Installers sometimes want to hang a small bracket of their own on a swinging steel bar, and its 5 mm wall is too thin for a good thread. Give them a solid place that they can drill and tap on site, up to M10. The bar is a box tube, 80 mm high and 50 mm wide. On its outer face, 12 mm below the bar's axis, there are two such places, 78 and 518 mm from one end. A bracket may load each with about 200 N. Hands and hoses pass close by, and the bar swings through 32 degrees. That makes 120 a year.

What is missing on the tube is thread length, so I add a plain disc of S235, turned from 30 mm bar and welded on. It is 14 thick, which gives an M10 thread 1.4 diameters without counting the tube's wall. Round an M10 hole 10 mm of steel is left, so the installer need not drill dead centre.

It stays solid, since nobody knows the thread beforehand. The outer edge has a 3 mm chamfer so that it doesn't catch a hand or a hose. The inner edge is left square for the fillet weld.

CAD program (CadQuery, mm):

```python
"""Bar boss."""

import cadquery as cq

# Points (radius, z) of a turned piece.
points = [(0, 0), (15, 0), (15, 11), (12, 14), (0, 14)]

result = cq.Workplane("XZ").polyline(points).close().revolve(360, (0, 0), (0, 1))
```
